Sixty left ailerons a year, for a survey drone that cruises at 85 km/h.

Datum: x forward, y left, z up.
- Hinge: a fixed 3 mm carbon rod along y, at x -35, z 205.4. Travel is ±20°.
- Room along the span: y 836.5 to 1168.
- Wing surface at the hinge: z 217.1 and 196.5 at y 838, z 210.8 and 197.6 at y 1166. The trailing edge there is at x -89.3 and x -65.5, near z 200.
- The wing's upper skin ends 5 mm ahead of the hinge and its lower skin 7 mm. Both are 1 mm thick, and nothing may touch them.
- A 2 mm wire pushrod enters from the side, 20 mm below the hinge, at y 966 to 968.

Air load needs about 0.10 N m at the hinge; the servo can give 0.35 N m. Free play spoils the flying, so keep it small. Rain, sun, -10 to 40 °C.

A light hollow flap with its horn and bearings in one piece is a natural print in PA12 powder. The bores are reamed afterwards, since free play matters most.

It spans y 838 to 1166 and continues the wing's surface to the trailing edge. The nose is a half round between the upper and lower surface at the hinge, so it turns under the skins' edges without touching them.

The walls are 0.9 mm at the nose and below, and up to about 1.6 mm on top; the last quarter of the chord is solid. Each end is solid for 4 mm and bored 3.03 mm for the rod. A 6 mm rib stands over the horn, where the bore opens to 3.3 mm, so only the two ends bear and the rod can't bind. Holes of 4 mm through the ends and the rib let the powder out. Left open, the two in the ends would also let rain in, and they lie about 4 mm above the floor of the hollow, so it would stay there. So each of these two is closed with a dab of silicone, once the bores are reamed and the hollow is blown clean of powder and chips. The dab is wiped flush, since the wing is only 1.5 mm from the inner end.

The horn is 2 mm thick, with a 2.03 mm hole 20 mm below the hinge. The servo's peak puts 0.35 / 0.02 = 17.5 N on it. It widens to about 16 mm where it meets the flap, so bending there is only about 2 MPa.

CAD program (FreeCAD, mm):

```python
"""Left aileron."""

import math
import FreeCAD as App
import Part
from FreeCAD import Vector

BOND = 0.18  # between the boom and the wing's root
REAMED = 0.03  # on the bore of a hinge or a link
GAP = 0.3  # on the bore where the rod runs free
SIDES = (1, -1)  # upper, lower
SPAN, WING_Z, LEADING_X = 2430, 200, 78
ROOT_CHORD, ROOT_UPPER, ROOT_LOWER, TIP_CHORD = 200, 28.5, 8, 140
WING_WALL = 1
TRAILING_SEAM = 0.08
AEROFOIL = [(0, 0, 0), (0.004, 0.115, 0.22), (0.015, 0.235, 0.42), (0.04, 0.4, 0.65), (0.08, 0.58, 0.85), (0.14, 0.765, 0.98), (0.22, 0.915, 0.99),
            (0.33, 1, 0.88), (0.45, 0.965, 0.725), (0.58, 0.84, 0.555), (0.72, 0.625, 0.37), (0.86, 0.345, 0.185), (1, 0, 0)]
AILERON_X = -35
AILERON_Z = 205.4
AILERON_Y0 = 838
AILERON_Y1 = 1166
AILERON_SERVO_Y = 966
BOOM_Y = 365
BOOM_WIDTH = 40
PANEL_ROOT_Y = BOOM_Y + BOOM_WIDTH / 2 + BOND
PRINT_WALL = 0.9
ROD_D = 3
ARM = 20
ARM_THICK = 2
WIRE_D = 2
FLAP_BEARING = 4


def wing_sizes(y):
    """Chord, upper height and lower depth of the outer wing at y; inside its skins it is a cone, on which a flat sheet lies."""
    chord = ROOT_CHORD + (TIP_CHORD - ROOT_CHORD) * (y - PANEL_ROOT_Y) / (SPAN / 2 - PANEL_ROOT_Y)
    upper, lower = [WING_WALL + (high - WING_WALL) * (chord - WING_WALL) / (ROOT_CHORD - WING_WALL) for high in (ROOT_UPPER, ROOT_LOWER)]
    return chord, upper, lower


def wing_arc(y, side):
    """The aerofoil's upper (1) or lower (-1) line at y, from the leading edge back."""
    chord, upper, lower = wing_sizes(y)
    high = (upper if side > 0 else lower) - WING_WALL
    steps = [math.sqrt(row[0]) for row in AEROFOIL]
    points = [Vector(LEADING_X - WING_WALL - row[0] * (chord - WING_WALL), y,
                     WING_Z + side * (high * row[1 if side > 0 else 2] + TRAILING_SEAM / 2 * row[0])) for row in AEROFOIL]
    inner = Part.BSplineCurve()
    inner.interpolate(Points=points, Parameters=steps)
    edge = inner.toShape()
    normals = [edge.tangentAt(step).cross(Vector(0, -side, 0)) for step in steps]
    normals[0] = Vector(1, 0, 0)
    outer = Part.BSplineCurve()
    outer.interpolate(Points=[p + n * WING_WALL for p, n in zip(points, normals)], Parameters=steps)
    return outer


def wing_height(x, y, side):
    """The height at which the aerofoil's line passes x."""
    arc = wing_arc(y, side)
    low, high = 0.0, 1.0
    for _ in range(30):
        middle = (low + high) / 2
        if arc.value(middle).x < x:
            high = middle
        else:
            low = middle
    return arc.value(low).z


def aileron_row(y):
    """The aileron's section at y: station from the horn, chord, and upper and lower heights from the hinge's axis, at the hinge, half way and the trailing edge."""
    chord = AILERON_X - LEADING_X + wing_sizes(y)[0]
    upper, lower = [[wing_height(AILERON_X - chord * k / 2, y, side) - AILERON_Z for k in range(3)] for side in SIDES]
    return y - AILERON_SERVO_Y, chord, upper, lower


def flap_section(y, chord, upper, lower, inset=0.0):
    """A control surface's outline with its round nose, or the room inside it."""
    top, bottom = upper[0] - inset, lower[0] + inset
    nose_bottom, nose_top = Vector(0, y, bottom), Vector(0, y, top)
    nose = Part.Arc(nose_bottom, Vector((top - bottom) / 2, y, (top + bottom) / 2), nose_top)
    if inset:
        back_top, back_bottom = [Vector(-chord * 0.75, y, 0.5 * line[1] + 0.5 * line[2] + way * inset) for line, way in ((upper, -1), (lower, 1))]
        upper_line = Part.LineSegment(nose_top, back_top)
    else:
        back_top, back_bottom = Vector(-chord, y, upper[2]), Vector(-chord, y, lower[2])
        upper_line = Part.Arc(nose_top, Vector(-chord / 2, y, upper[1]), back_top)
    curves = [nose, upper_line, Part.LineSegment(back_top, back_bottom), Part.LineSegment(back_bottom, nose_bottom)]
    return Part.Wire([curve.toShape() for curve in curves])


def rod(diameter, x, z, y0, y1):
    """A round bar along the hinge's direction."""
    return Part.makeCylinder(diameter / 2, y1 - y0, Vector(x, y0, z), Vector(0, 1, 0))


def flap(row, y0, y1, horn_y):
    """A hollow control surface about its hinge at the horn, with a reamed bearing at each end and a rib over the horn."""
    part = Part.makeLoft([flap_section(*row(y)) for y in (y0, y1)], True, True)
    for bay in ((y0 + FLAP_BEARING, horn_y - 2), (horn_y + 4, y1 - FLAP_BEARING)):
        part = part.cut(Part.makeLoft([flap_section(*row(y), PRINT_WALL) for y in bay], True, True))

    lower = row(horn_y)[3]
    corners = [(1, lower[0] + 1), (-18, lower[0] + 3), (-3, -ARM - 1.5), (3.3, -ARM)]
    outline = Part.makePolygon([Vector(x, 0, z) for x, z in corners + corners[:1]])
    arm = Part.Face(outline).extrude(Vector(0, ARM_THICK, 0))
    arm = arm.fuse(rod(7, 0, -ARM, 0, ARM_THICK)).removeSplitter()
    arm = arm.cut(rod(WIRE_D + REAMED, 0, -ARM, -1, ARM_THICK + 1))
    part = part.fuse(arm).removeSplitter()

    _, _, upper, lower = row(y1)
    part = part.cut(rod(ROD_D + REAMED, 0, 0, -SPAN, SPAN))
    part = part.cut(rod(4, -7, upper[0] / 2 + lower[0] / 2 - 0.2, -SPAN, SPAN))  # lets the powder out; silicone closes both ends after reaming
    part = part.cut(rod(ROD_D + GAP, 0, 0, -10, 10))
    return part.removeSplitter()


result = flap(aileron_row, AILERON_Y0, AILERON_Y1, AILERON_SERVO_Y)
Part.show(result)
```
